- Sliding bolt that locks the fold of a rescue board; 1,000 a year.
- Datum: the axis of the upright post that moves it, with the lock shut; plus is toward the keeper.
- Runs in two plain bushes: bore 12 mm from +13 to +28, bore 8 mm from -115 to -105.
- A coil spring, 8.6 mm inside and 10.4 outside, pushes it shut from a face at -105. It is 38 mm long when shut (7 N) and 28 mm when open (13 N).
- The keeper's face is at +30.5, its mouth 12.4 mm wide. After 10 mm of travel the bolt must be clear of it.
- The post's foot has two flats 9 mm apart, across the travel, and an M5 thread. It stands 4.5 mm above the bolt's axis; its screw comes from below.
- In closing, the keeper arrives from one side and must push the bolt back. In the opposite lock it arrives from the other side.
- Load at the keeper: 1.75 kN, on the side away from its arrival.
- Salt water and sand.

The load sets the diameter. It acts about 14 mm beyond the middle of the front bush, so 1.75 kN makes 24.5 N m. At 11.9 mm the section modulus is 165 mm³ and the stress 148 MPa, under the 205 MPa at which 316 stainless steel yields.

The bolt is turned from both ends and ground to 11.9 and 7.9 mm, which leaves 0.1 mm of play in the bushes. The thin tail carries the spring, and the step at -67 is its seat. A third of the moment is left at that step, 8 N m over 48 mm³, which makes the highest stress: 167 MPa. The tip reaches +38, so 7.5 mm enter the keeper.

A 45° bevel over the last 10 mm lets the arriving keeper push the bolt back. It lies on that side only, so the loaded side stays straight.

The post's seat is milled 9.1 mm wide, with flats 4.5 mm from the axis, on top and underneath. Either seat takes the post or the screw's head, so turning the bolt over swaps the bevel's side and one part serves both locks.

The part in build123d (millimetres):

```python
"""Lock bolt. The bolt lies along Y with its post at the origin; its bevel looks at -X, and its tail carries the spring."""

from build123d import *

SIDES = (1, -1)  # above and below the bolt's axis
CLEARANCE = {3: 3.4, 4: 4.5, 5: 5.5, 6: 6.6}  # ISO 273, medium
LOCK_TRAVEL = 10
BOLT_BORE = 12
TAIL_BORE = 8
BOLT_PLAY = 0.1
BOLT_BEVEL = 10
BOLT_FLAT = 4.5
BOLT_FROM, BOLT_SHOULDER, BOLT_TO = -111, -62, 43  # when shut, from the middle of the post's travel, which lies at -5 from the post
POST_FLATS = 9
BOLT_SEAT = POST_FLATS + 0.1


def bolt_profile():
    """From the tail to the tip, measured from the post."""
    r, tail = (BOLT_BORE - BOLT_PLAY) / 2, (TAIL_BORE - BOLT_PLAY) / 2
    heel, shoulder, tip = (y - LOCK_TRAVEL / 2 for y in (BOLT_FROM, BOLT_SHOULDER, BOLT_TO))
    return [(tail - 0.5, heel), (tail, heel + 0.5), (tail, shoulder), (r - 0.3, shoulder), (r, shoulder + 0.3), (r, tip - 0.5), (r - 0.5, tip)]


points = bolt_profile()
r, tip = points[-2][0], points[-1][1]
with BuildPart() as bolt:
    with BuildSketch():
        Polygon((0, points[0][1]), *points, (0, tip), align=None)
    revolve(axis=Axis.Y)
    with BuildSketch():
        Polygon((-r - 1, tip - BOLT_BEVEL - 1), (BOLT_BEVEL - r + 1, tip + 1), (-r - 1, tip + 1), align=None)
    extrude(amount=r + 1, both=True, mode=Mode.SUBTRACT)
    with Locations(*[(0, 0, s * (BOLT_FLAT + 2)) for s in SIDES]):  # seats for the post and its screw: either way up, it serves either side
        Box(BOLT_BORE, BOLT_SEAT, 4, mode=Mode.SUBTRACT)
    Hole(CLEARANCE[5] / 2)

result = bolt.part
```
